A small driverless carrier has a floor of 3 mm mild steel. On each side an M8 bolt stands up from it and takes the end stop of the wheel suspension. The floor round this bolt needs a stiffener.

Measured from the bolt's axis, y outboard and x toward the rear:
- A frame rail, 25 mm high, stands on the floor. Its outer face is at y = -76.5.
- The floor ends at about y = 17, at a wheel cut-out that reaches back to x = 26.5.
- A sheet wall stands at y = 27.5.
- Moving suspension parts need everything within 21 mm of the axis.
- The bolt pulls up with 520 N at worst, when a laden wheel hits a sill.
- The frame is used indoors and painted as a whole.
- 600 are needed a year.

The bolt's pull acts 76.5 mm outside the rail, which makes 520 × 76.5 = 39,800 N mm. A strip of the floor 100 mm wide has a section modulus of only 150 mm³ and would see 265 MPa, beyond mild steel's yield. So the stiffener must carry this moment back to the rail.

A square tube of 25 x 25 x 2 with rounded corners has about 1,230 mm³, which brings the stress down to 32 MPa. It is as high as the rail, so its end butts squarely against the rail's side, and its flat underside gives long welds to the floor. S235 welds well to both.

The tube lies behind the bolt, from x = 22 to 47, 1 mm clear of the moving parts' room. So the floor still has to carry the pull 22 mm across to it, which makes 520 × 22 = 11,400 N mm. A strip about 50 mm wide has 75 mm³ and sees some 150 MPa, within the yield of 235 MPa.

At 100 mm long it reaches from the rail past the bolt, to y = 23.5, and stops 4 mm short of the sheet wall. It needs only two square saw cuts. The outer end stays open and vents the tube during welding, so the 4 mm vent hole drawn at mid-length in one wall can be left out.

The part in CadQuery (millimetres):

```python
"""Outrigger. It stiffens the floor beside the suspension's bolt.

The origin is the tube's middle, and z runs along the tube, which is the brief's y.
Measured from the bolt's axis, the origin lies at x = 34.5, y = -26.5, and 12.5 above the floor.
"""

import cadquery as cq

TUBE, TUBE_WALL, TUBE_R, VENT_D = 25, 2, 3, 4
OUTRIGGER_L = 100
length = OUTRIGGER_L

bore = (
    cq.Workplane("XY")
    .box(TUBE - 2 * TUBE_WALL, TUBE - 2 * TUBE_WALL, length)
    .edges("|Z")
    .fillet(TUBE_R - TUBE_WALL)
)
vent = cq.Workplane("YZ").circle(VENT_D / 2).extrude(TUBE)

result = (
    cq.Workplane("XY")
    .box(TUBE, TUBE, length)
    .edges("|Z")
    .fillet(TUBE_R)
    .cut(bore)
    .cut(vent)
)
```
